Dust must stay off 96 sterile pipette tips on a laboratory bench, and this cover does that. It stands on the flange of the deck that holds them. Heights are from the flange's top.

- Outline at the flange: 117.5 × 81.5 mm, corner radius 2.4 mm, to match the box below.
- Deck wall inside: within 112.5 × 76.5 mm, up to 10.4 mm.
- Eight ribs on that wall, at 30.5 mm either side of centre on the long sides and 21.5 mm on the short. They measure 115.0 × 79.0 mm across at the flange, leaning in 2°, and slope back from 2 mm up. Each should spring the cover's wall by 0.15 mm.
- Tip rims: tops at 15.9 mm, 5.8 mm across, outer centres 99 × 63 mm. Leave 1 to 3 mm above them.
- Another rack stacks on top; its underside has a recess 100.5 × 64 × 0.6 mm, corner radius 3.25 mm, sides 30° from vertical.
- Removal: under 5 N, straight up.
- See-through; steam at 121 °C.
- 300,000 a year.

The grip decides the opening: 115.0 mm over the ribs, less 0.15 mm a side, is 114.7 mm. With the outline given, the wall is 1.4 mm. Its 2° draft follows the ribs' lean, so they bear over the full 2 mm below their slopes. I estimate a pull of 2.4 N, to be tested, since small changes in the opening alter it much.

Polycarbonate is clear and stands 121 °C steam. The cover is injection moulded, parted at its flat rim, with the gate in the rear wall.

The ceiling is 17.9 mm up, 2.0 mm above the outer tips.

On top, a panel of 100 × 63.5 mm rises 0.6 mm into the next rack's recess with 0.25 mm of play a side. The ceiling is hollowed by the same 0.6 mm beneath it, which keeps the thickness even and leaves 2.6 mm above the inner tips. Rounded edges soften the steps.

The model, in OpenSCAD:

```openscad
// Lid.

$fn = 96;
eps = 0.01;
ARC_STEPS = 16;  // facets along a fillet's profile

// at the rims; corners outside and inside
BOX_L = 117.5;
BOX_W = 81.5;
BOX_R = 2.4;
ROOM_R = 1.3;
WALL = 1.4;
EDGE_R = 1;
INSIDE_R = 0.5;  // inside radius
LID_H = 19.3;
LID_DRAFT = 2;
// the lid's panel enters a recess under a base stacked on it
PANEL_L = 100;
PANEL_W = 63.5;
PANEL_R = 3;
PANEL_H = 0.6;
PANEL_DRAFT = 30;
BOX = [BOX_L, BOX_W, BOX_R];
ROOM = [BOX_L - 2 * WALL, BOX_W - 2 * WALL, ROOM_R];
PANEL = [PANEL_L, PANEL_W, PANEL_R];

// Points of a rounded rectangle at height z, counterclockwise from +x.
function ring(outline, grow, z) =
    let (x = outline[0] / 2 - outline[2], y = outline[1] / 2 - outline[2], r = outline[2] + grow)
    [for (corner = [[1, 1], [-1, 1], [-1, -1], [1, -1]])
        let (start = corner[1] > 0 ? (corner[0] > 0 ? 0 : 90) : (corner[0] < 0 ? 180 : 270))
        for (i = [0 : $fn / 4])
            let (a = start + i * 360 / $fn)
            [corner[0] * x + r * cos(a), corner[1] * y + r * sin(a), z]];

// The side of a drafted block as [inset, height] points, from the foot to the top.
// edge_r rounds the top edge, foot_r flares the foot.
function side(height, draft, edge_r, foot_r) =
    let (
        tangent = tan((90 - draft) / 2),
        top = height * tan(draft) + edge_r * tangent,
        step = (90 - draft) / ARC_STEPS
    )
    concat(
        foot_r > 0
            ? [for (i = [0 : ARC_STEPS])
                let (a = 90 - i * step)
                [foot_r * (cos(a) - tangent), foot_r * (1 - sin(a))]]
            : [[0, 0]],
        [for (i = [0 : ARC_STEPS])
            let (a = draft + i * step)
            [top - edge_r * cos(a), height - edge_r * (1 - sin(a))]]
    );

// A block on an outline that is grown by so much a side; it narrows from z upward.
// sink extends it straight down below z.
module drafted(outline, grow, z, height, draft, edge_r, foot_r = 0, sink = 0) {
    wall = side(height, draft, edge_r, foot_r);
    profile = concat(sink > 0 ? [[wall[0][0], -sink]] : [], wall);
    n = len(ring(outline, grow, z));
    last = (len(profile) - 1) * n;

    polyhedron(
        points = [for (p = profile) each ring(outline, grow - p[0], z + p[1])],
        faces = concat(
            [[for (i = [0 : n - 1]) i]],
            [[for (i = [n - 1 : -1 : 0]) last + i]],
            [for (k = [0 : n : last - n], i = [0 : n - 1])
                let (j = (i + 1) % n)
                each [[k + i, k + n + i, k + n + j], [k + i, k + n + j, k + j]]]
        ),
        convexity = 4
    );
}

module lid() {
    difference() {
        union() {
            drafted(BOX, 0, 0, LID_H, LID_DRAFT, EDGE_R);

            // raised stacking panel
            drafted(PANEL, 0, LID_H, PANEL_H, PANEL_DRAFT, INSIDE_R, foot_r = INSIDE_R, sink = eps);
        }

        // room, and the hollow under the panel
        drafted(ROOM, 0, 0, LID_H - WALL, LID_DRAFT, INSIDE_R, sink = eps);
        drafted(PANEL, -WALL / 2, LID_H - WALL, PANEL_H, PANEL_DRAFT, INSIDE_R,
                foot_r = INSIDE_R, sink = eps);
    }
}

lid();
```
